Background: where a metal module housing passes through a card's bracket, the gap round it leaks radio noise. This part bridges the gap electrically on all four sides.

Requirements, in mm from the middle of the housing's mouth on the board's face, x inward, z up:
- Housing: outside 14.5 wide, z 0.25 to 9.7.
- Bracket window: 15.25 x 10.4, centred at z 4.9, in sheet lying from x 2.8 to 3.66. The bracket slides on from the mouth's side, and comes off again for repair.
- The contact must survive a position error of 0.23 between housing and window.
- Underneath, a latch up to 8 wide swings down in the middle and must stay free.
- The board's edge begins at x 7.2.
- 40,000 a year, in dry indoor air.

The gaps to bridge are 0.4 mm above, 0.375 mm at the sides and 0.55 mm below. Only very thin springs can give by 0.23 mm in there without jamming the bracket, so I use phosphor bronze foil of 0.05 mm, stamped and folded in a progressive die, then nickel-plated.

A band 0.6 mm wide wraps the mouth and stays open below for 8.65 mm, which frees the latch. Laser spot welds along the band hold it to the housing, as the bracket would otherwise drag it along when it slides on or off. From the band run 13 fingers: five on the roof, three on each side and two below. Each is 2.55 mm wide and arches from the band to a crest at x 3.5, inside the bracket's sheet, then comes back to the housing at x 6.5, short of the board. The slope towards the mouth lets the bracket ride on, and the loose tips slide as the arch flattens.

The shape is drawn as seated. The die forms the fingers 0.29 mm prouder, so they still press when the whole error goes against them.

CAD program (FreeCAD, mm):

```python
"""EMI collar."""

import math

import FreeCAD as App
import Part
from FreeCAD import Vector

CAGE_W = 14
CAGE_H = 8.95
CAGE_T = 0.25
FLOOR_TOP = 0.5
WALL_Y = (CAGE_W + CAGE_T) / 2
ROOF_Z = FLOOR_TOP + CAGE_H + CAGE_T / 2
ROOF_TOP = ROOF_Z + CAGE_T / 2
FOIL_T, FOIL_R, FINGER_R, BAND_W = 0.05, 0.1, 0.2, 0.6
FINGER_ROOT, FINGER_SPLIT, FINGER_CREST, FINGER_TIP = 0.75, 1.8, 3.5, 6.5
FINGER_PITCH, FINGER_SLIT, FLOOR_FINGER_Y = 2.8, 0.25, 5.6
WINDOW = (15.25, 10.4)  # SFP bezel opening
WINDOW_Z = 4.9

HOOP_Y, HOOP_Z = WALL_Y + (CAGE_T + FOIL_T) / 2, (FLOOR_TOP - CAGE_T - FOIL_T / 2, ROOF_TOP + FOIL_T / 2)
HOOP_END = FLOOR_FINGER_Y - (FINGER_PITCH - FINGER_SLIT) / 2
ROOF_GAP = WINDOW_Z + WINDOW[1] / 2 - ROOF_TOP
FLOOR_GAP = WINDOW[1] - ROOF_GAP - CAGE_H - 2 * CAGE_T
SIDE_GAP = (WINDOW[0] - CAGE_W) / 2 - CAGE_T
ROOF_ROW, SIDE_ROW, FLOOR_ROW = (ROOF_GAP, 5), (SIDE_GAP, 3), (FLOOR_GAP, 1)  # gap, fingers


def arch(gap):
    return [(0, 0), (FINGER_ROOT, 0), (FINGER_CREST, gap - FOIL_T), (FINGER_TIP, 0)]


def arch_side(gap, distance):
    """Corners of the arch's middle line, moved sideways by a distance."""
    rise = math.atan2(gap - FOIL_T, FINGER_CREST - FINGER_ROOT)
    fall = -math.atan2(gap - FOIL_T, FINGER_TIP - FINGER_CREST)
    points = []
    for (x, z), before, after in zip(arch(gap), (0, 0, rise, fall), (0, rise, fall, fall)):
        middle = (before + after) / 2
        reach = distance / math.cos((after - before) / 2)
        points.append((x - reach * math.sin(middle), z + reach * math.cos(middle)))
    return points


def corners(row, *points):
    """Selects the edges across the row at two corners of its profile."""
    return [
        min(row.Edges, key=lambda edge: edge.CenterOfMass.distanceToPoint(Vector(x, 0, z)))
        for x, z in points
    ]


def finger_row(gap, count):
    width = count * FINGER_PITCH - FINGER_SLIT
    top, bottom = arch_side(gap, FOIL_T / 2), arch_side(gap, -FOIL_T / 2)
    profile = [Vector(x, width / 2, z) for x, z in top + bottom[::-1]]
    row = Part.Face(Part.makePolygon(profile + profile[:1])).extrude(Vector(0, -width, 0))
    row = row.makeFillet(FINGER_R, corners(row, top[1], bottom[2]))
    row = row.makeFillet(FINGER_R + FOIL_T, corners(row, bottom[1], top[2]))
    for i in range(1, count):
        slit_y = (i - count / 2) * FINGER_PITCH
        slit = Part.makeBox(
            FINGER_TIP + 1 - FINGER_SPLIT, FINGER_SLIT, 2, Vector(FINGER_SPLIT, slit_y - FINGER_SLIT / 2, -1)
        )
        row = row.cut(slit)
    return row


def band_block(width, height, z):
    """Block as deep as the band, centred on y = 0 and the given z."""
    return Part.makeBox(BAND_W, width, height, Vector(0, -width / 2, z - height / 2))


def round_block(block, radius):
    """Rounds the four edges along X."""
    return block.makeFillet(radius, [edge for edge in block.Edges if edge.BoundBox.XLength > BAND_W / 2])


hoop_mid = sum(HOOP_Z) / 2
hoop_h = HOOP_Z[1] - HOOP_Z[0]
inside = round_block(band_block(2 * HOOP_Y - FOIL_T, hoop_h - FOIL_T, hoop_mid), FOIL_R)
floor_opening = band_block(2 * HOOP_END, 2 * FOIL_T, HOOP_Z[0])

collar = round_block(band_block(2 * HOOP_Y + FOIL_T, hoop_h + FOIL_T, hoop_mid), FOIL_R + FOIL_T)
collar = collar.cut(inside).cut(floor_opening)
collar = collar.fuse(finger_row(*ROOF_ROW).translated(Vector(0, 0, HOOP_Z[1])))

side_row = finger_row(*SIDE_ROW)
floor_row = finger_row(*FLOOR_ROW).rotated(Vector(0, 0, 0), Vector(1, 0, 0), 180)
for side in (-1, 1):  # side and floor rows
    turned_row = side_row.rotated(Vector(0, 0, 0), Vector(1, 0, 0), -side * 90)
    collar = collar.fuse(turned_row.translated(Vector(0, side * HOOP_Y, hoop_mid)))
    collar = collar.fuse(floor_row.translated(Vector(0, side * FLOOR_FINGER_Y, HOOP_Z[0])))

result = collar.removeSplitter()
Part.show(result)
```
